One side brush of a robot vacuum is driven by a belt that must run opposite to the other brush's, and this part reverses the motion. It turns at 357 rpm on a fixed ABS post, 4.54 mm at the foot and 4.4 at the top, between a shoulder and a screw's washer 6.8 mm above it. From that shoulder, a 22-tooth nylon gear of module 0.5 with a 12 mm tip circle, 11 mm away, has its teeth at 0.1 to 2.5 mm, and carries a pulley above them; the rubber belt, 1.2 mm square, runs at 4.5 mm on a 7 mm seat and takes 1.8 mN m. Yearly need: 200,000.

Equal and opposite speed at 11 mm means 22 teeth of module 0.5 again, with the belt's pulley directly above them. Acetal suits both rubbing partners, the nylon gear and the ABS post.

The bore follows the post's taper, from 4.72 mm at the bottom to 4.58 at the top, so the clearance stays near 0.18 over the whole length. That supports the gear against the belt's sideways pull.

The groove is 1.4 wide at its floor and flares outward, so the belt finds its way in. It needs two slides in the mould. Its flanges are 9.4 mm across. They stay 0.3 clear of the neighbour's tip circle, so either gear can be lowered past the other.

Overall height is 6.5, which leaves 0.3 of end float under the washer.

CAD program (CadQuery, mm):

```python
"""Driven pulley gear. The post's shoulder lies at z = 42, and the gear is drawn 0.1 above it."""

from math import acos, cos, degrees, pi, radians, sin, tan
import cadquery as cq


def polar(r, angle):
    return r * cos(radians(angle)), r * sin(radians(angle))


THIN = 1.5
DRAFT = 0.6
LEAD = 0.3
RUN, PLAY = 0.2, 0.1                       # on the diameter of a plain bearing; along it
Z_WELL = 21.5
MODULE = 0.5
BACKLASH = 0.08
PULLEY_Z = 22
MOTOR_FLATS = 15
Z_CASE = Z_WELL + THIN
Z_CASE_FLOOR = Z_CASE + THIN
Z_MOTOR = Z_CASE_FLOOR + MOTOR_FLATS / 2 + PLAY
Z_CASE_ROOF = Z_MOTOR + MOTOR_FLATS / 2 + PLAY
Z_COVER = Z_CASE_ROOF + THIN
Z_BELT = 46.5
GROOVE_W = 1.4
SMALL_PULLEY = 7
SMALL_FLANGE = 1.2                         # clears the teeth of the other pulley gear
Z_PULLEY_GEAR, Z_PULLEY_TOP, POST_D = Z_COVER + 0.9, Z_BELT + 2.1, 4.4
Z_PULLEY_RIM = Z_BELT - 2
GROOVE_LIP = GROOVE_W / 2 + 0.4


def lean(height, draft=DRAFT):
    return abs(height) * tan(radians(draft))


def turned(section):
    """A half section (r, z) revolved about the upright axis."""
    return cq.Workplane("XZ").polyline(section).close().revolve(360, (0, 0), (0, 1))


def bore(d, z0, z1, lead):
    """A hole d across at its mouth z0, with a lead-in, narrowing up toward z1."""
    return turned([(0, z0), (d / 2 + lead, z0), (d / 2, z0 + lead), (d / 2 - lean(z1 - z0), z1), (0, z1)])


def flank(teeth, module):
    """An involute flank of 20 degrees, from root to tip: radius, and half the tooth's angle there."""
    r, pressure = module * teeth / 2, radians(20)
    base, root, tip = r * cos(pressure), r - module * 1.25, r + module
    half = (module * pi / 2 - BACKLASH) / (2 * r) + tan(pressure) - pressure
    side = [(root, degrees(half))]         # radial below the base circle
    for rho in (base, base + 0.4 * (tip - base), tip):
        a = acos(min(base / rho, 1))
        side.append((rho, degrees(half - tan(a) + a)))
    return side


def spur(teeth, z0, z1):
    """A spur wheel with a tooth on +x."""
    side = flank(teeth, MODULE)
    pitch = 360 / teeth
    wheel = cq.Workplane("XY", origin=(0, 0, z0)).moveTo(*polar(side[0][0], -side[0][1]))
    for k in range(teeth):
        up, down = ([polar(r, k * pitch + way * a) for r, a in side] for way in (-1, 1))
        if k > 0:
            wheel = wheel.lineTo(*up[0])
        wheel = (
            wheel.lineTo(*up[1])
            .threePointArc(up[2], up[3])
            .lineTo(*down[3])
            .threePointArc(down[2], down[1])
            .lineTo(*down[0])
        )
    return wheel.close().extrude(z1 - z0)


def grooved(d, flange):
    """A pulley's rim, from its lower flange to its top; the belt lies on diameter d."""
    r, half = d / 2, GROOVE_W / 2
    return [
        (r + flange, Z_PULLEY_RIM),
        (r + flange, Z_BELT - GROOVE_LIP),
        (r, Z_BELT - half),
        (r, Z_BELT + half),
        (r + flange, Z_BELT + GROOVE_LIP),
        (r + flange, Z_PULLEY_TOP),
    ]


def pulley_gear():
    pulley = turned([(0, Z_PULLEY_RIM), *grooved(SMALL_PULLEY, SMALL_FLANGE), (0, Z_PULLEY_TOP)])
    return spur(PULLEY_Z, Z_PULLEY_GEAR, Z_PULLEY_RIM).union(pulley)


def make_driven_pulley_gear():
    return pulley_gear().cut(bore(POST_D + RUN + 0.12, Z_PULLEY_GEAR, Z_PULLEY_TOP, LEAD))


result = make_driven_pulley_gear()
```
